- Keeps two taper roller bearings apart on a 45 mm pin, in a robot arm's pivot; two per robot, 240 a year.
- Measured along the pin from the first bearing's inner ring, the second one's inner ring begins at 20 mm.
- Two shaft seals for a 55 mm shaft run on the spacer, from 1 to 8 mm and from 11 to 16 mm.
- The second bearing's cage turns close by. From 16 to 20 mm, everything between 52 and 67 mm in diameter must stay free.
- Up to 10 kN passes along the pin from ring to ring.
- The bearings are set without play, so the length has to suit the pair that is fitted.
- The pivot is greased.

A sleeve has to do two jobs here: pass the axial load between the inner rings, and give both seals a track.

I turn it from C45 tube, 20 mm long and 55 mm in diameter for the seals. The bore is 45.1 mm, so it slides onto the pin without disturbing the bearings.

A plain sleeve would rub on the second bearing's cage. The last 4 mm is therefore necked down to 52 mm, and the neck starts exactly where the second seal ends. Its end face, less the chamfers, still has about 370 mm², so 10 kN presses it with 27 MPa.

The ends are faced to suit the bearings at assembly, which is why they are plain and square, with 0.5 mm chamfers. The neck makes the piece one-handed: it must point toward the second bearing.

The model, in build123d:

```python
"""Short spacer."""

from build123d import *

def chamfered(profile):
    """A turned profile of (diameter, z) or (diameter, z, chamfer) as plain (radius, z) corners."""
    corners, out = [Vector(p[0] / 2, p[1]) for p in profile], []
    for k, (p, corner) in enumerate(zip(profile, corners)):
        cut = [corner + (corners[j % len(corners)] - corner).normalized() * p[2] for j in (k - 1, k + 1)] if len(p) > 2 else [corner]
        out += [(round(v.X, 4), round(v.Y, 4)) for v in cut]
    return out


def section(profile):
    return Face(Wire.make_polygon([(r, 0, z) for r, z in chamfered(profile)]))


def turned(profile, *holes):
    with BuildPart() as part:
        revolve(section(profile), Axis.Z)
        drill(*holes)
    return part.part


LEAD_IN = 1


def ring_profile(bore, d, length, *edge):
    return [(bore, 0, *edge), (d, 0, *edge), (d, length, *edge), (bore, length, *edge)]


def drill(*tables):
    for holes in tables:
        r, depth = holes.d / 2, holes.depth
        wall = [(r + LEAD_IN, 0), (r, -LEAD_IN)] if holes.kind == "bored" else [(r, 0)]
        if holes.sink[1]:
            wall = [(holes.sink[0] / 2, 0), (holes.sink[0] / 2, -holes.sink[1]), (r, -holes.sink[1])]
        wall.append((r, -depth))
        if holes.drilled_to > depth:
            pilot = holes.core / 2 if holes.kind == "tapped" else r - 0.1
            wall += [(pilot, -depth), (pilot, -holes.drilled_to)]
        cutter = Solid.revolve(Face(Wire.make_polygon([(x, 0, z) for x, z in [(0, 0), *wall, (0, wall[-1][1])]])), 360, Axis.Z)
        add([mouth * cutter for mouth in holes.mouths()], mode=Mode.SUBTRACT)


PIVOT_BEARING = (45, 75, 20)
PIVOT_SEAL = (55, 75, 7)
CAGE_ROOM = (52, 67, 4)  # the 32009's mounting sizes: this ring before its small face stays free for the cage
HUB_Y = 70
SEAT_DEPTH = 28
LINK_Y = 30
LINK_BEARING_Y = LINK_Y - SEAT_DEPTH + PIVOT_BEARING[2]


def spacer_profile(length, necks=0):
    """Spacers lie between inner rings, and are faced to suit the bearings. An end in a pivot block has a neck that passes under the cage."""
    corners, (neck, _, room) = ring_profile(PIVOT_BEARING[0] + 0.1, PIVOT_SEAL[0], length, 0.5), CAGE_ROOM
    lower = [(neck, 0, 0.5), (neck, room), (PIVOT_SEAL[0], room, 0.5)] if necks > 1 else [corners[1]]
    upper = [(PIVOT_SEAL[0], length - room, 0.5), (neck, length - room), (neck, length, 0.5)] if necks else [corners[2]]
    return [corners[0], *lower, *upper, corners[3]]


SHORT_SPACER_PROFILE = spacer_profile(HUB_Y - SEAT_DEPTH - LINK_BEARING_Y, necks=1)

result = turned(SHORT_SPACER_PROFILE)
```
